Background: a plastic guard roller at each end of a robot's squeegee rolls along walls. It needs a fixed axle that a dealer can remove.

Requirements, measured from the top face of the squeegee's plate:
- The plate is 6 mm stainless steel with a tapped M6 hole on the roller's axis.
- The roller has a 12 mm bore and stands 26 mm high on the plate. It must spin freely however tightly the axle is fastened, and must not lift off.
- The roller's face is flat on top, 88 mm in diameter.
- Knocks of about 3 J strike the roller sideways, at roughly half its height.
- Wet, gritty, with detergent; no lubrication.
- Standard fasteners only. 600 a year, for two per machine.

Tightness and free running are separated by a sleeve: an M6 bolt clamps it hard to the plate, and the roller turns on the outside. The sleeve is 26.5 mm high under its shoulder, so the 26 mm roller always keeps 0.5 mm of play.

It is turned from stainless 303. The outside is 11.8 mm, for 0.2 mm of clearance in the roller; the bore is 6.6 mm for the bolt. While the joint stays clamped, this tube takes the sideways knocks. Its section modulus is about 145 mm³, against 11 mm³ for the core of a bare M6 bolt.

A shoulder 22 mm across and 2.5 mm thick keeps the roller down and gives the bolt's head a seat. The total is 29 mm, so a standard M6 × 35 bolt uses all 6 mm of thread in the plate and does not stand out below. Order it with a locking patch to DIN 267-28: knocks can work a plain bolt loose, and the roller would come off with it. A small chamfer at the foot helps the roller on.

The model, in CadQuery:

```python
"""Roller sleeve."""

import cadquery as cq

ROLLER_H = 26
SLEEVE_D = 12

# half section (radius, z)
ROLLER_SLEEVE = [(3.3, 0), (SLEEVE_D / 2 - 0.6, 0), (SLEEVE_D / 2 - 0.1, 0.5), (SLEEVE_D / 2 - 0.1, ROLLER_H + 0.5), (11, ROLLER_H + 0.5), (11, ROLLER_H + 3), (3.3, ROLLER_H + 3)]

result = (
    cq.Workplane("XZ")
    .polyline(ROLLER_SLEEVE)
    .close()
    .revolve(360, (0, 0, 0), (0, 1, 0))
)
```
